Floor plate of a 65 kg indoor robot, 150 a year, over damp floors. Millimetres from the robot's axis, x right, y forward.
- Shell above: |x/247|^2.55 + |(y+5.5)/251.5|^2.55 = 1; M4 screws from below (±95,223), (±224,91), (±224,-102), (±95,-234). A skirt fills its outer 7.
- Castors, trail 23: M6, 48 square, about (±118,157), (±118,-168).
- Posts: M5 from below (±100,±115).
- Spring brackets, 184 N upward each: M5 (±107,±32), (±107,±62).
- Pivot forks below: M5 (±140,92), (±154,92); 4 mm dowels (±147,85), (±147,99).
- Stop plates below: M5 (±138,-80), (±156,-80).
- Tyres 165 x 45 at x ±190; arms 28 wide at ±147, y -71 (tail, on its way up through the plate) to 74 (wheel 10 up); motor leads (±121,0).
- M4: (±78,60), (±78,-70), (±20,-172), (±190,±102), (±35,±118), (175,-155), (155,-175), (±113,154), (±111,140).
- M3: (±29.5,-222), (±66.5,-222).
- Grommets: 15 at (±80,-212); 16 at (-172,-126), (-180,-151).
- Undercarriage removable from below.

Everything meets here, so one flat plate keeps wheels, castors and posts in line. It is laser cut from S235 steel, drilled, tapped and reamed in a jig, and powder coated against damp.

The thickness is 6 mm. That gives the M6 castor bolts a thread one diameter deep, so they go in from below without nuts. It is also strong enough: if two castors carried all 638 N, each would load the plate with 319 N at up to 56 + 23 = 79 mm from a post, or 25 Nm. A strip 60 mm wide then sees 70 MPa. At nearly 8 kg the plate also puts useful mass low down.

The edge lies 8 mm inside the shell's outline, clear of the skirt. One well on each side takes both tyre and arm, with 4 mm beside the tyre and 8 mm before and behind it, and a bay inward for the motor's lead. The arm's tail is level with the well's rear edge, so the arm is eased 4 mm forward as it goes up or down through the plate; it has 8 mm there. The dowel holes are reamed, because they set the direction of the wheels.

The model, in CadQuery:

```python
"""Base plate. Castors, forks and stop plates are screwed to it from below, so that they come off with the shell in place."""

import math
import cadquery as cq

BASE_PLAN = (247, 257, 246, 2.55)
SHELL_SCREWS, SHELL_SCREW_INSET = 8, 14
DOORS = {"Rear": (-90, 0, 500, 260, 202, -1, 109), "Side": (0, -6, 707, 124, 106, 1, 120), "Base": (-45, -8, 165, 96, 84, -1, 120)}
PLATE_T = 6
PLATE_INSET = 8
TRACK = 380
WHEEL_D = 165
WHEEL_W = 45
ARM_X = 147
PIVOT_Y = 92
BUFFER_Y = -53
FORK_SCREW_X = 7
FORK_DOWEL_Y = 7
DOWEL = (4, 10)
STOP_SCREW = (9, -80)
BRACKET_X = 130
BRACKET_SCREW_X = 107
BRACKET_SCREW_Y = (-62, -32, 32, 62)
CASTOR_X = 118
CASTOR_Y = (157, -168)
CASTOR_HOLES = 48
SKIRT_POSTS = [(s * x, t * y) for x, y in ((190, 102), (35, 118)) for s in (1, -1) for t in (1, -1)]
BATTERY = (126, 280, 82)
STRAP_Y = (60, -70)
STRAP_SCREW = 78
KEEPER_SCREWS = (20, 17)
CLIFF_FRONT = (116, 178, 180)
CLIFF_TOE = 8
CLIFF_HOLES = 37
CLIFF_REAR, CLIFF_WAY = (48, -222), (80, -212)  # these look straight down, 77 behind the castors; it reverses at 0.2 m/s and stops in 20
MOUNT_SCREW_Y = (-24, -38)
PANEL_R = 218
POST_X = 100
POST_Y = 115
POST = 20
FACE_Y = POST_Y + POST / 2
FLOOR_WAYS, FLOOR_HOLE = {"Tray": (-172, -126), "Outlet": (-180, -151)}, 16  # where the hoses of tray and drain cock pass the floor, on the side away from the service panel
SIDES = (1, -1)
CORNERS = [(1, 1), (-1, 1), (1, -1), (-1, -1)]


def grid(at, pitch):
    return [(at[0] + s * pitch[0] / 2, at[1] + t * pitch[1] / 2) for s, t in CORNERS]


def outline(plan, inset=0, count=24):
    """Points round a plan from the middle of its front, inset square to it."""
    half, rear, front, n = plan
    length, points = (front + rear) / 2, []
    for k in range(count):
        s, c = math.sin(k * math.tau / count), math.cos(k * math.tau / count)
        u, v = (w * (abs(s) ** n + abs(c) ** n) ** (-1 / n) for w in (s, c))
        nx = math.copysign(abs(u) ** (n - 1), u) / half
        ny = math.copysign(abs(v) ** (n - 1), v) / length
        size = math.hypot(nx, ny)
        points.append((half * u - inset * nx / size, front - length + length * v - inset * ny / size))
    return points


def turned(at, angle, point):
    """A point given in a frame at a place, turned about z."""
    frame = cq.Location(cq.Vector(*at), cq.Vector(0, 0, 1), angle)
    return (frame * cq.Location(cq.Vector(*point))).toTuple()[0][:2]


SHELL_POINTS = outline(BASE_PLAN, SHELL_SCREW_INSET, count=2 * SHELL_SCREWS)[1::2]
CASTORS = [(s * CASTOR_X, y) for y in CASTOR_Y for s in SIDES]
CASTOR_POINTS = [point for castor in CASTORS for point in grid(castor, (CASTOR_HOLES, CASTOR_HOLES))]
POST_POINTS = [(s * POST_X, t * POST_Y) for s, t in CORNERS]
BRACKET_POINTS = [(s * BRACKET_SCREW_X, y) for s in SIDES for y in BRACKET_SCREW_Y]
FORK_POINTS = [(s * ARM_X + t * FORK_SCREW_X, PIVOT_Y) for s in SIDES for t in SIDES]
DOWEL_POINTS = [(s * ARM_X, PIVOT_Y + t * FORK_DOWEL_Y) for s in SIDES for t in SIDES]
STOP_POINTS = [(s * ARM_X + t * STOP_SCREW[0], STOP_SCREW[1]) for s in SIDES for t in SIDES]
BATTERY_REAR = FACE_Y - 0.3 - BATTERY[1]
STRAP_POINTS = [(s * STRAP_SCREW, y) for y in STRAP_Y for s in SIDES]
KEEPER_POINTS = [(s * KEEPER_SCREWS[0], BATTERY_REAR - KEEPER_SCREWS[1]) for s in SIDES]
CLIFF_POINTS = [(s * CLIFF_REAR[0] + t * CLIFF_HOLES / 2, CLIFF_REAR[1]) for s in SIDES for t in SIDES]
CLIFF_WAYS = [(s * CLIFF_WAY[0], CLIFF_WAY[1]) for s in SIDES]
MOUNT_POINTS = [turned((s * CLIFF_FRONT[0], CLIFF_FRONT[1], 0), -s * CLIFF_TOE, (0, y, 0)) for s in SIDES for y in MOUNT_SCREW_Y]
SERVICE_HOLES = [(15, t * 14) for t in SIDES]  # x points out through the base door
SERVICE_POINTS = [turned((0, 0, 0), DOORS["Base"][0], (PANEL_R + x, y, 0)) for x, y in SERVICE_HOLES]

inner, outer, arm, y, tail = (TRACK - WHEEL_W) / 2 - 4, (TRACK + WHEEL_W) / 2 + 4, BRACKET_X, WHEEL_D / 2 + 8, BUFFER_Y - 18
well = (
    cq.Workplane("XY")
    .polyline([
        (inner, -y), (outer, -y), (outer, y), (inner, y), (inner, PIVOT_Y - 15), (arm, PIVOT_Y - 15),
        (arm, 14), (arm - 18, 14), (arm - 18, -14), (arm, -14), (arm, tail), (inner, tail),
    ])
    .close()
    .extrude(PLATE_T)
    .edges("|Z")
    .fillet(4)
)

rim = outline(BASE_PLAN, PLATE_INSET)
plate = (
    cq.Workplane("XY")
    .spline(rim, periodic=True, parameters=list(range(len(rim) + 1)), makeWire=True)
    .extrude(PLATE_T)
    .cut(well)
    .cut(well.mirror("YZ"))
)

result = (
    plate.faces(">Z").workplane(origin=(0, 0, 0))
    .pushPoints(CASTOR_POINTS).hole(6)
    .pushPoints(POST_POINTS).hole(5.5)
    .pushPoints(BRACKET_POINTS + FORK_POINTS + STOP_POINTS).hole(5)
    .pushPoints(DOWEL_POINTS).hole(DOWEL[0])
    .pushPoints(SHELL_POINTS).hole(4.5)
    .pushPoints(STRAP_POINTS + KEEPER_POINTS + SKIRT_POSTS + SERVICE_POINTS + MOUNT_POINTS).hole(4)
    .pushPoints(CLIFF_POINTS).hole(3)
    .pushPoints(CLIFF_WAYS).hole(15)
    .pushPoints(list(FLOOR_WAYS.values())).hole(FLOOR_HOLE)
)
```
